A stainless chamber at -30 °C needs a warm jacket that also carries it. Coordinates: x from the centreline, y from the cabinet's front, z from the floor. The chamber is 562.4 mm wide outside; its profile runs from the top down at y 68.8 to z 821, slopes to (384.7, 638.8), then runs flat to y 611.2 and up. Its top rises at 8° from z 950 at y 0. Nine press nuts stand 2 mm out from it, and their screws up to 5.3 mm: on the rear at (x ±230, z 947 and 987) and (x -42, z 940), on the slope at (x -242 and -92, y 144), and on the left end at (y 328, z 786 and 822). The jacket is bonded to a deck at z 576.5, which ends at y 660. The wheel drive's shaft ends and bearings begin at x 322. Ways are needed for a 16 mm drain hose at (x -95, y 465), a 32 mm coupling through the right side at (y 364.6, z 768.3), cables through the rear at (x 10, z 800), and pipes over the rear wall at x 256 to 275 and -70 to -47, from z 1008 up. It bears 350 N at y 400 and a 200 N push at y 50. Quantity: 400 a year.

The wheel drive leaves 40.8 mm beside the chamber, so the side walls are 40 mm thick at the floor. The front and rear are 38.8 mm at the foot, the slope is 38.8 mm, and the floor fills the 62 mm down to the deck. Where the walls thin toward the mouth, more foam fills the gap to the chamber, so with about 0.96 m² of wall the leak at 60 K is near 36 W.

I mould the tub in one piece from rigid foam at about 60 kg/m³. It has no joints for moist air to enter. The cavity opens straight up for the core, and slides form the 38 mm shaft way and the 26 mm cable way. The drain way is 24 mm. The two pipe notches are open at the top, because the pipes are lowered in already brazed.

With plumb walls up to 397 mm deep, the cavity would grip the core and lie tight against the chamber, with no room for its nuts. So its four upright walls lean out by 1° from the foot up, which opens the mouth by up to 7 mm a side and leaves 32 mm of foam in the thinnest wall. They clear the nuts on the rear and the left end; the tightest, the lower one on the left, has 2.5 mm for its 2 mm. Two pockets in the slope, 12 mm across and 7 mm deep, take the nuts there and their screws. They go straight down, because pockets square to the slope would hold the core, and 29 mm of foam stays under them. With the nuts taped over and the ways plugged, the gap round the chamber is then filled with two-part foam. The screws come later and push their tips through the tape into the foam, which yields.

The underside is flat only from y 415 to 650; ahead of that it slopes with the chamber. The load therefore tips it forward: 143 N m on a 642 x 235 mm bond gives 0.024 MPa, small for this foam, but the glue line has to be sound.

CAD program (FreeCAD, mm):

```python
"""Insulation."""

from math import radians, tan
import FreeCAD as App
import Part
from FreeCAD import Vector

SKIN = 1.52
STAINLESS = 1.21
X, Y, Z = Vector(1, 0, 0), Vector(0, 1, 0), Vector(0, 0, 1)
KNEE_Z = 575
SEAM_Z = 950
SEAM_SLOPE = 8
TILT = 30
CHAMBER_HALF, CHAMBER_FRONT, CHAMBER_REAR, CREASE_Y, FLOOR_Z = 280, 70, 610, 385, 640
RAMP_Z = FLOOR_Z + (CREASE_Y - CHAMBER_FRONT) * tan(radians(TILT))
FOAM = 40
LEAN = tan(radians(1))  # draft of the cavity's upright walls
POCKETS = [(-242, 143, 771), (-92, 143, 771)]  # foot of each pocket for the nuts on the slope
DRAIN = (-95, 465)
MANIFOLD_X, UNION, WIRE_WAY = 263, (-60, 592, 950), (10, 800)
PIPE_Z = 1026
NOTCHES = {"chamber": (MANIFOLD_X - 7, MANIFOLD_X + 12), "head": (UNION[0] - 10, UNION[0] + 13)}
TOME = App.Placement(Vector(86, 350, 857), App.Rotation(X, -TILT))
CRANK_Y = 57
CRANK_Z = -69.5
CRANK_AT = TOME.multVec(Vector(0, CRANK_Y, CRANK_Z))
SHAFT_WAY = 38


def seam(y):
    return SEAM_Z + y * tan(radians(SEAM_SLOPE))


def hole(d, depth, place, way):
    """A drill that enters at the place, against the way its face looks."""
    return Part.makeCylinder(d / 2, depth, place, way * -1)


def block(x, y, z):
    return Part.makeBox(x[1] - x[0], y[1] - y[0], z[1] - z[0], Vector(x[0], y[0], z[0]))


def prism(points, half):
    """A side outline of (y, z) points, extruded to that half width each way."""
    corners = [Vector(-half, y, z) for y, z in points]
    return Part.Face(Part.makePolygon(corners + corners[:1])).extrude(X * (2 * half))


def trough_side(out, above=0):
    """The trough's outline from the side, that far outside its inner face."""
    front, rear, slip = CHAMBER_FRONT - out, CHAMBER_REAR + out, out * tan(radians(TILT / 2))
    return [
        (front, seam(front) + above),
        (front, RAMP_Z - out * tan(radians(45 - TILT / 2))),
        (CREASE_Y - slip, FLOOR_Z - out),
        (rear, FLOOR_Z - out),
        (rear, seam(rear) + above),
    ]


def cavity():
    """The chamber's room; its upright walls lean out to free the core and clear the nuts."""
    side, half = trough_side(STAINLESS, 5), CHAMBER_HALF + STAINLESS
    (front, top), (_, ramp), _, (rear, floor), (_, back) = side
    side[0], side[4] = (front - (top - ramp) * LEAN, top), (rear + (back - floor) * LEAN, back)
    low, high = floor - FOAM, back + FOAM
    corners = [
        Vector(s * (half + (z - floor) * LEAN), 0, z)
        for s, z in ((-1, low), (1, low), (1, high), (-1, high))
    ]
    between = Part.Face(Part.makePolygon(corners + corners[:1])).extrude(Y * (CHAMBER_REAR + FOAM))
    return prism(side, half + FOAM).common(between)


def pipe_notches():
    return [
        block(span, (CHAMBER_REAR - 1, CHAMBER_REAR + FOAM), (PIPE_Z - 18, PIPE_Z + 30))
        for span in NOTCHES.values()
    ]


def insulation_holes():
    """Diameter, place and facing of each way through the foam."""
    half, rear = CHAMBER_HALF + STAINLESS + FOAM, CHAMBER_REAR + FOAM
    return [
        (SHAFT_WAY, Vector(half, CRANK_AT.y, CRANK_AT.z), X),
        (26, Vector(WIRE_WAY[0], rear, WIRE_WAY[1]), Y),
    ]


outside = trough_side(FOAM)
deck = KNEE_Z + SKIN
outside[2:4] = [(outside[2][0] + (outside[2][1] - deck) / tan(radians(TILT)), deck), (outside[3][0], deck)]

tub = prism(outside, CHAMBER_HALF + STAINLESS + FOAM)
tub = tub.cut(cavity())
for foot in POCKETS:  # upright, so that the core draws out
    tub = tub.cut(Part.makeCone(6, 6 + 20 * LEAN, 20, Vector(*foot)))
tub = tub.cut(hole(24, FLOOR_Z - deck, Vector(*DRAIN, FLOOR_Z), Z))
for d, place, way in insulation_holes():
    tub = tub.cut(hole(d, FOAM, place, way))
for notch in pipe_notches():
    tub = tub.cut(notch)

result = tub
Part.show(result)
```
